Two upright plates, 80 a year in all, form the front and back of a robot pedestal and share a tipping moment of 2,050 N m in their own plane. Measured from the middle of its lower edge, each stands on a base 730 mm long and meets a top plate 330 mm wide whose upper face is 500 mm up; box-section legs, 40 mm deep, run behind its two sloping edges and 2 mm inside them. A controller on a tray 340 mm wide, reaching from 50 to 253 mm up, must slide out through the plate for service, and a sheet cover hangs in front on two M5 standoffs at x ±148, 465 mm up.

The base and top fix a trapezium that leans in 0.4 mm per millimetre of height. The tray decides the hole: a window of 350 × 290 mm, from 40 to 330 mm up, leaves it 5 mm on each side, but 2.3 mm at the tray's lower edge, where the window's corners curve in.

The narrowest struts are beside the window's upper corners, 64 mm wide. Half the moment, 1,025 N m, acts there as a couple between strut centres 412 mm apart, so each carries 2.5 kN. Over 64 × 10 mm that is 4 MPa, even without the legs. Ten millimetres is therefore chosen for stiffness and easy welding, not strength, and it holds the standoffs' 8 mm long M5 studs over their whole length, 1.6 diameters.

S235 plate is laser cut in one pass, window included. The two M5 holes are too small to laser cut well in 10 mm plate, so they are drilled 4.2 mm and tapped. The window's corners have a 20 mm radius to spread the stress, and the edges are broken on the mill, since hands reach through here.

The model, in OpenSCAD:

```openscad
// Frame plate. y is the height above the floor: the plate's lower edge is at y = 140. z = 0 is its inner face.

$fn = 96;
eps = 0.01;

TOP = 640;  // the pedestal's top
DECK_Z = 140;
HALF_W = 365;
SLOPE = 0.4;
FRAME_T = 10;
TOP_HALF = HALF_W - SLOPE * (TOP - DECK_Z);
WINDOW = [350, 290, 20, 325];  // width, height, corner and middle of the A-frame's opening
COVER_SCREWS_HIGH = [[-148, 605], [148, 605]];
COVER_SCREW_D = 5;

module rounded_rectangle(width, height, corner) {
    offset(r = corner)
        square([width - 2 * corner, height - 2 * corner], center = true);
}

module plate() {
    difference() {
        linear_extrude(FRAME_T)
            difference() {
                polygon([[-HALF_W, DECK_Z], [HALF_W, DECK_Z], [TOP_HALF, TOP], [-TOP_HALF, TOP]]);
                translate([0, WINDOW[3]])
                    rounded_rectangle(WINDOW[0], WINDOW[1], WINDOW[2]);
            }
        for (p = COVER_SCREWS_HIGH)
            translate([p[0], p[1], -eps])
                cylinder(d = COVER_SCREW_D, h = FRAME_T + 2 * eps);
    }
}

plate();
```
